Each of a glove's five silicone bladders needs its root end closed, with the water inlet passing through the closure.

Requirements, with heights from the bladder's outer flat face:
- Fit a half-round bore: flat at 1.5 mm, crown at 8.5 mm, 16.7 mm wide. Allow 0.05 mm all round for the bond.
- Carry an M3 vented screw on an axis at 5 mm, sealed along its thread.
- Sit between a metal plate at the inner end, bonded to it, and a clamp plate outside. After the bond has cured, a nut draws the plates 0.3 mm closer.
- Hold 4 bar of water, a push of 35 N.
- Stay within the first 27 mm of the bladder, which an outer wrap supports.
- Stretch with the bladder's soft silicone at the bond.
- 100 a year.

A stiff plug would peel from a soft bore, so the cap is of the same silicone as the bladder. It is cured in a cup directly onto the primed screw and plate. The silicone fills the thread and closes the leak path that a pushed-in screw would leave.

The section is the bore's half-round less 0.05 mm, 16.6 by 6.9 mm. The screw sits at mid-height, with 1.95 mm of silicone above and below it.

Cast 15.3 mm long, the cap is squeezed to 15 mm, or 2 percent, which presses it outward against the bore. Its bond is about 40 × 15.3 = 610 mm², so 35 N gives only 0.06 MPa of shear. The length also stays well inside the wrapped 27 mm.

The model, in build123d:

```python
"""Root cap. It is cast onto the primed screw and backing plate, so that it fills the thread and is bonded to both."""

import math
from build123d import *

BODY_W = 20
BODY_H = BODY_W / 2
WALL = 1.5  # leaves a chamber of 16.7 x 7
ROOT_CAP_L = 15
CAP_SQUEEZE = 0.3
BOND_LINE = 0.05  # round the caps
PORT_Z = (WALL + BODY_H - WALL) / 2
PORT_M = 3
SCREW_L = 25


def section(grow, crown=0.0, corner=0.0):
    """The body's half-round section across x, grown all round."""
    radius, base = BODY_H + grow + crown, -grow
    half = math.sqrt(radius ** 2 - base ** 2)
    with BuildSketch(Plane.YZ) as sketch:
        with BuildLine():
            ThreePointArc((half, base), (0, radius), (-half, base))
            Line((-half, base), (half, base))
        make_face()
        if corner:
            fillet(sketch.vertices(), corner)
    return sketch.sketch.face()


def cap_section():
    return section(-WALL - BOND_LINE)


shape = cap_section()
with BuildPart() as cap:
    extrude(shape, ROOT_CAP_L + CAP_SQUEEZE, dir=(-1, 0, 0))
    with Locations(Plane.YZ * Pos(0, PORT_Z)):
        Cylinder(PORT_M / 2, 2 * SCREW_L, mode=Mode.SUBTRACT)

result = cap.part
```
